- The rod pushes and pulls a capacitor's moving electrode along its axis; 1,000 a year.
- Zero is the bottom of a blind socket in the electrode plate, 16 mm in diameter and 6 mm deep.
- Bronze guide: 16 mm bore, 50 mm long. It covers 30 to 80 mm of the rod at one end of the stroke and 6 to 56 mm at the other.
- Nut: shank 11.95 mm in diameter and 15 mm long, entering from the far end; its 20 mm flange seats at 80 mm.
- A 6.35 mm screw passes through the nut and reaches down to 44 mm.
- Tilt matters: the electrode has gaps of only 0.7 mm.
- Worst load: 5.2 kN of pull, when a hand forces the drive against its stop.
- Joined in a furnace at up to 800 °C, then works oiled, in air.

The running surface decides this part. I turn it from 304, braze the nut in, then grind it to 15.98 mm. That gives 0.02 mm of play in the guide, little enough for the 0.7 mm gaps.

Grinding needs centres, so the plate end has a 60 degree countersink, 11.5 mm wide, and the nut supplies the other. The nut's flange is wider than the rod, so the last 2 mm are relieved to 15.5 mm for the wheel to run out.

It is hollow because the screw comes through the nut. A 10 mm bore clears the 6.35 mm thread by 1.8 mm all round. At the far end it opens to 12 mm, 16 mm deep, as the nut's braze seat.

Even if the ring under the relief, 15.5 mm outside and 12 mm inside, took the whole 5.2 kN, it would see 69 MPa, well below the yield of annealed 304. The 80 mm length puts the nut's flange where it is asked for.

The part in FreeCAD (millimetres):

```python
"""Rod."""

import math

import FreeCAD as App
import Part
from FreeCAD import Vector

CHAMFER = 0.5
TO_FULL_MESH = 2
PLATE_Z = 57
PLATE_L = 8
CUFF_L = 1  # depth of a recess in the back of the electrode plate; the rod's socket starts at its floor
STOP_Z = 136
ROD_D, ROD_PLAY, ROD_BORE, ROD_RELIEF_D, ROD_SOCKET_L = 16, 0.02, 10, 15.5, 6  # ground, in a honed bore
NUT_D = 12
NUT_L = 15
RELIEF_L = 2
ROD_CENTRE_D = 11.5
BELLOWS_Z = PLATE_Z + PLATE_L - CUFF_L
ROD_Z = BELLOWS_Z - ROD_SOCKET_L
NUT_Z = STOP_Z + TO_FULL_MESH
ROD_L = NUT_Z - ROD_Z


rod = Part.makeCylinder((ROD_D - ROD_PLAY) / 2, ROD_L - RELIEF_L)
relief = Part.makeCylinder(ROD_RELIEF_D / 2, RELIEF_L, Vector(0, 0, ROD_L - RELIEF_L))
rod = rod.fuse(relief).removeSplitter()  # the wheel runs out before the nut's flange
rod = rod.makeChamfer(CHAMFER, [e for e in rod.Edges if e.CenterOfMass.z < 0.01])

bore = Part.makeCylinder(ROD_BORE / 2, ROD_L)
centre = Part.makeCone(ROD_CENTRE_D / 2, 0, ROD_CENTRE_D / 2 / math.tan(math.radians(30)))
rod = rod.cut(bore).cut(centre)

top = Vector(0, 0, ROD_L)
down = Vector(0, 0, -1)
nut_bore = Part.makeCylinder(NUT_D / 2, NUT_L + 1, top, down)
nut_sink = Part.makeCone(NUT_D / 2 + CHAMFER, 0, NUT_D / 2 + CHAMFER, top, down)
rod = rod.cut(nut_bore).cut(nut_sink)

result = rod.removeSplitter()
Part.show(result)
```
